A robot's circuit board has to sit above its two gearboxes, and the thin side walls there need tying together. One piece should do both and also carry the rear of the battery deck.

Datum: the gearboxes' top face, mid-width, above the axle; y rearward, z up, mm. The walls are 69.2 apart inside, with 2.6 holes at y −9 and 14, z 5.3. The gearboxes' flat tops span x ±15.8 to ±34.6, y −25.8 to 7.2. Beside each, a nut plate stands up to z 1.9 at x ±10.8 to ±15.8, y −24.5 to −16.5. The board is 55.2 wide and runs from y −22 to 34, with its underside at z 5.6. Its screw holes are at x ±24.3, y −18.7 and 30.7, and solder tails hang 1.6 below it. The deck rests at z 14.4, with 2.2 screws at x ±31.2, y −9.

Two wires rise at x 31, y 32 and need a way past. Pressing in cells puts up to 20 N on the deck's rear supports. The gearboxes get warm. 200 a year.

The tray is a flat H, 2 mm thick, that lies on both gearboxes and clears the nut plates by 3.7 mm. It is 68.8 mm wide, so it drops between the walls with 0.2 mm of play a side, and four side screws tie the walls to it.

Those screws go into pillars 6.4 by 7 mm, which just fit between board and wall. The front pair rises to 14.4 mm and carries the deck. Its upright screw holes are 7 mm deep and end 1.2 mm above the side screws' holes.

Four bosses hold the board 3.6 mm above the plate, so the 1.6 mm solder tails stay clear of it. Behind the rear pillars the rails narrow to the board's width, which leaves the two wires about 7 mm beside the wall.

PETG insulates and bears the gearboxes' warmth. The tray prints flat with its pillars up and needs no supports.

The part in build123d (millimetres):

```python
"""Board tray. Lies on the two gearboxes, ties the side walls, and carries the board and the rear of the deck."""

from build123d import *

WHEEL_D = 65
AXLE_Z = WHEEL_D / 2
BODY_W = 74
WALL = 2.4
INNER_X = BODY_W / 2 - WALL
LEAD_IN, SLIP = 0.4, 0.2  # chamfer at the mouth of a seat; play a side of a printed seat
PILOT = {1.7: 1.35, 2.2: 1.8, 2.9: 2.3}  # holes for thread-forming screws
LONG_PILOT_L = 7
WINDOW_CORNER_R = 1.5
TT_H = 22.4
TRAY_Z = AXLE_Z + TT_H / 2
TRAY_T = 2
TRAY_RAIL_X = 19.5
TRAY_BAR_W = 14
PILLAR_Y, PILLAR_SIZE, PILLAR_H, TRAY_SCREW_Z = (-9, 14), (6.4, 7), (14.4, 8.8), 49  # front and rear; the front pair carries the deck
BOARD_Y = 10.5  # the board's origin lies behind the axle, and places on the board count from there
BOARD_W = 55.2
BOARD_FRONT = -32.5
BOARD_REAR = 23.5
BOARD_BOSS_D = 6
BOARD_BOSS_H = 3.6
BOARD_HOLE_INSET = 3.3
BOARD_HOLES = [(side * (BOARD_W / 2 - BOARD_HOLE_INSET), y) for side in (-1, 1)
               for y in (BOARD_FRONT + BOARD_HOLE_INSET, BOARD_REAR - BOARD_HOLE_INSET)]
TRAY_X, TRAY_FRONT, TRAY_REAR = INNER_X - SLIP, BOARD_Y + BOARD_FRONT, BOARD_Y + BOARD_REAR
PILLAR_X = TRAY_X - PILLAR_SIZE[0] / 2
X, Y, Z = Vector(1, 0, 0), Vector(0, 1, 0), Vector(0, 0, 1)
DOWN = (Align.CENTER, Align.CENTER, Align.MAX)
CUT = Mode.SUBTRACT


def at(origin, z_dir=Z, x_dir=None):
    """A place whose z axis points along z_dir."""
    return Location(Plane(origin, x_dir=x_dir or (Y if abs(z_dir.X) > 0.5 else X), z_dir=z_dir))


def seat(d, depth):
    """Cuts a hole with a lead-in, down from each current location."""
    Cylinder(d / 2, depth, align=DOWN, mode=CUT)
    Cone(d / 2, d / 2 + LEAD_IN, LEAD_IN, align=DOWN, mode=CUT)


shoulder = PILLAR_Y[1] + PILLAR_SIZE[1] / 2 + WINDOW_CORNER_R  # behind it the rails leave the two wires a way up
with BuildPart() as tray:
    with BuildSketch() as plan:
        Polygon((TRAY_RAIL_X, TRAY_FRONT), (TRAY_X, TRAY_FRONT), (TRAY_X, shoulder), (BOARD_W / 2, shoulder),
                (BOARD_W / 2, TRAY_REAR), (TRAY_RAIL_X, TRAY_REAR), align=None)
        mirror(about=Plane.YZ)
        Rectangle(2 * TRAY_RAIL_X, TRAY_BAR_W)
        fillet(plan.vertices(), WINDOW_CORNER_R)
    extrude(amount=TRAY_T)
    chamfer(tray.edges().group_by(Axis.Z)[0], LEAD_IN)
    with Locations(*[(x, BOARD_Y + y, TRAY_T + BOARD_BOSS_H) for x, y in BOARD_HOLES]):
        Cylinder(BOARD_BOSS_D / 2, BOARD_BOSS_H, align=DOWN)
        seat(PILOT[2.2], TRAY_T + BOARD_BOSS_H)
    for y, high in zip(PILLAR_Y, PILLAR_H):
        with Locations(*[(side * PILLAR_X, y, high) for side in (-1, 1)]):
            Box(*PILLAR_SIZE, high - TRAY_T, align=DOWN)
    with Locations(*[(side * PILLAR_X, PILLAR_Y[0], PILLAR_H[0]) for side in (-1, 1)]):
        seat(PILOT[2.2], LONG_PILOT_L)
    with Locations(*[at((side * TRAY_X, y, TRAY_SCREW_Z - TRAY_Z), side * X) for side in (-1, 1) for y in PILLAR_Y]):
        seat(PILOT[2.2], PILLAR_SIZE[0])

result = tray.part
```
